Please design the sleeve that takes one fork of a lift truck through the base of a generator set. Each set has two, so 400 a year. Heights are from the ground, y from the base's middle, x from the sleeve's middle. The fork is 160 x 60 and may stand 5 off centre. Side rails have their webs at y ±743, with openings 196 wide up to height 85; their lower flange, 5 thick, runs through underneath. Three M10 bolts pass each web at x 0 and ±78, height 110. Two long beams land on top at height 90, between y 365 and 455 on either side. Drip-tray floors, at heights 5 to 7, end against its sides and must be sealed there. Full of fuel the set weighs 2.8 t, so each sleeve takes 14 kN.

The fork should push straight up into the beams. An upside-down channel does that: its top lies between heights 85 and 90, with the fork below and the beams above, so the lift squeezes the plate and hardly bends it. I use 5 mm S235, laser-cut and folded.

Inside it is 196 wide, level with the rails' openings, so a fork 5 mm off centre still has 13 mm at its side.

The top's ends fold up into tabs 184 wide, to height 130, with three 11 mm holes for the rails' bolts. The side walls have a second task: they end the drip trays. They run on past the folds to the rails' webs, and their lower corners are rounded to 6 to follow the bend inside each rail. Floors and walls can then be welded in unbroken seams.

The model, in OpenSCAD:

```openscad
// Fork tunnel.

$fn = 96;

WIDTH = 1500;
SKIN = 2;
BEND_RADIUS = 6;  // inside, for 5 mm sheet
CLEAR = 11;  // M10, ISO 273, medium
RAIL_T = 5;
RAIL_WEB = SKIN + RAIL_T;
FORK_W = 196;
FORK_H = 85;
FORK_BOLT_Z = 110;
FORK_PITCH = 78;
FORK_TAB = 130;
DECK = FORK_H + RAIL_T;

bend_zone = BEND_RADIUS + RAIL_T;
span = WIDTH - 2 * RAIL_WEB;
width = FORK_W + 2 * RAIL_T;
eps = 0.1;

function arc(centre, r, from, to, steps = $fn / 4) =
    [for (k = [0:steps]) let (a = from + (to - from) * k / steps) centre + r * [cos(a), sin(a)]];

// Section of a folded U, standing on its web, with its legs up.
module channel(w, h, t) {
    left = [-w / 2 + bend_zone, bend_zone];
    right = [w / 2 - bend_zone, bend_zone];
    polygon(concat(
        [[-w / 2, h]],
        arc(left, bend_zone, 180, 270),
        arc(right, bend_zone, 270, 360),
        [[w / 2, h], [w / 2 - t, h]],
        arc(right, BEND_RADIUS, 360, 270),
        arc(left, BEND_RADIUS, 270, 180),
        [[-w / 2 + t, h]]
    ));
}

// Side wall, with its lower corners rounded.
module wall() {
    top = DECK - bend_zone - 1;
    r = BEND_RADIUS;
    polygon(concat(
        arc([-span / 2 + r, RAIL_T + r], r, 180, 270),
        arc([span / 2 - r, RAIL_T + r], r, 270, 360),
        [[span / 2, top], [-span / 2, top]]
    ));
}

difference() {
    union() {
        // deck and side walls
        translate([0, 0, DECK])
            rotate([90, 0, 0])
                linear_extrude(span - 2 * bend_zone, center = true)
                    mirror([0, 1])
                        channel(width, DECK - RAIL_T, RAIL_T);

        // deck and bolting tabs
        translate([0, 0, FORK_H])
            rotate([90, 0, 90])
                linear_extrude(width - 2 * bend_zone, center = true)
                    channel(span, FORK_TAB - FORK_H, RAIL_T);

        // its walls run on to the rails' webs, and end the drip trays
        for (side = [-1, 1])
            translate([side * (FORK_W + RAIL_T) / 2, 0, 0])
                rotate([90, 0, 90])
                    linear_extrude(RAIL_T, center = true)
                        wall();
    }

    for (k = [-1:1])
        translate([k * FORK_PITCH, 0, FORK_BOLT_Z])
            rotate([90, 0, 0])
                cylinder(h = span + 2 * eps, d = CLEAR, center = true);
}
```
